Each fin of an underwater vehicle turns on its own short shaft, through the wall of a pressurised cone. Heights z are from the vehicle's centre line, outward.

A yoke inside, z = 28 to 37.2, has a 7.06 mm square hole and an M3 cross screw at 32.6; a gear on it has a 10.1 mm bore up to z = 42.2. Two plastic bushes of 10 mm bore sit at z = 44 to 48 and 50 to 56, with a nitrile O-ring between them; the outer one has an 18 mm flange on top. The fin slips over the shaft up to z = 105, on two flats 7.25 mm apart above z = 78, and is held by an M3 screw at z = 85, square to the flats and to the yoke's screw.

The shaft goes in from outside, through the fitted O-ring. It swings ±25°, carries up to 5.5 N·m, and must survive 135 N sideways at z = 146. Sea pressure is 3.07 MPa. Make 240 a year.

Bending decides the diameter. 135 N acts 93 mm beyond the middle of the outer bush: 12.6 N·m, or 129 MPa in a 10 mm shaft. 316 yields near 205 even when annealed. In sea water it can still pit in the crevice by the O-ring, which has to be watched at service.

The sea pushes the shaft in with 3.07 × 78.5 = 241 N. A collar 14 mm across and 1 mm thick rests on the bush's flange and takes it.

The O-ring is already in place at assembly, so nothing sharp may pass it. The tip has a 2.5 mm long cone, and the faces of the 7 mm square run out on a 10 mm radius. They end near z = 41, clear of the inner bush. The fin's flats are on the outer end and never go through the seal. The square's four corners do. Left full, they would stand 9.90 mm across, while the ring, of 1.3 mm cord in a 12 mm seat, is only 9.4 mm inside, so they could cut it. Rounding them to 0.5 mm would still leave 9.49 mm, and the edges of the run-outs at the journal's 9.97 mm. So this end is turned down to 9 mm, which leaves the square flats 5.7 mm wide, and a second cone, from z = 41.2 to 43.7, opens the ring once the milled faces are past it. A shaft held off centre can still brush the ring, so the milled edges are broken by 0.2 mm and polished.

It is turned from cold-drawn bar at both ends. The square and flats are milled and the cross holes tapped in a jig. The journal is finished to Ra 0.4.

The model, in CadQuery:

```python
"""Fin shaft."""

import cadquery as cq

EDGE = 0.5  # lead-in chamfers
FIN_SHAFT_D = 10
FIN_SHAFT_TOP = 105
FIN_FLATS = 7
FIN_FLAT_Z = 78
FIN_SCREW_Z = 85
FIN_SCREW_D = 3
BUSH_Z = 55
BUSH_FLANGE = 1
FIN_COLLAR_D, FIN_COLLAR_T, FIN_SQUARE, END_PLAY = 14, 1, 7, 0.05
FIN_TIP_L, RUN_OUT_R = 2.5, 10  # a cone, and flats that run out softly, lead the shaft through its O-ring
FIN_NECK_D, FIN_LEAD_Z = 9, 41.2  # the milled end is smaller than the fitted O-ring's 9.4; a second cone, beyond the run-outs, opens the ring
ARM_Z = 28
GEAR_Z = 37.2
YOKE_SCREW_Z = (ARM_Z + GEAR_Z) / 2
SQUARE_TOP = GEAR_Z - 0.5

FIN_JOURNAL_R = FIN_SHAFT_D / 2 - 0.015
COLLAR_Z = BUSH_Z + BUSH_FLANGE + END_PLAY
FIN_SHAFT_OUTSIDE = [
    (FIN_JOURNAL_R - 1.2, ARM_Z),
    (FIN_NECK_D / 2, ARM_Z + FIN_TIP_L),
    (FIN_NECK_D / 2, FIN_LEAD_Z),
    (FIN_JOURNAL_R, FIN_LEAD_Z + FIN_TIP_L),
    (FIN_JOURNAL_R, COLLAR_Z),
    (FIN_COLLAR_D / 2, COLLAR_Z),
    (FIN_COLLAR_D / 2, COLLAR_Z + FIN_COLLAR_T),
    (FIN_JOURNAL_R, COLLAR_Z + FIN_COLLAR_T),
    (FIN_JOURNAL_R, FIN_SHAFT_TOP - EDGE),
    (FIN_JOURNAL_R - EDGE, FIN_SHAFT_TOP),
]  # (r, z)

shaft = (
    cq.Workplane("XZ")
    .polyline([(0, ARM_Z), *FIN_SHAFT_OUTSIDE, (0, FIN_SHAFT_TOP)])
    .close()
    .revolve(360, (0, 0), (0, 1))
)

for side in ("XZ", "YZ"):  # the square that carries the yoke; its edges, drawn sharp, are to be broken by 0.2 and polished
    shaft = shaft.cut(
        cq.Workplane(side)
        .pushPoints([(s * (FIN_SQUARE / 2 + RUN_OUT_R), SQUARE_TOP - RUN_OUT_R) for s in (-1, 1)])
        .slot2D(4 * RUN_OUT_R, 2 * RUN_OUT_R, 90)
        .extrude(FIN_SHAFT_D, both=True)
    )

# the flats that turn the fin
shaft = shaft.cut(
    cq.Workplane("XY", origin=(0, 0, FIN_FLAT_Z))
    .pushPoints([(0, s * (FIN_FLATS + FIN_SHAFT_D) / 2) for s in (-1, 1)])
    .rect(FIN_SHAFT_D, FIN_SHAFT_D)
    .extrude(FIN_SHAFT_TOP)
)

# the cross holes for the fin's screw and the yoke's
for side, z in (("XZ", FIN_SCREW_Z), ("YZ", YOKE_SCREW_Z)):
    shaft = shaft.cut(
        cq.Workplane(side, origin=(0, 0, z))
        .circle(FIN_SCREW_D / 2)
        .extrude(FIN_SHAFT_D, both=True)
    )

result = shaft
```
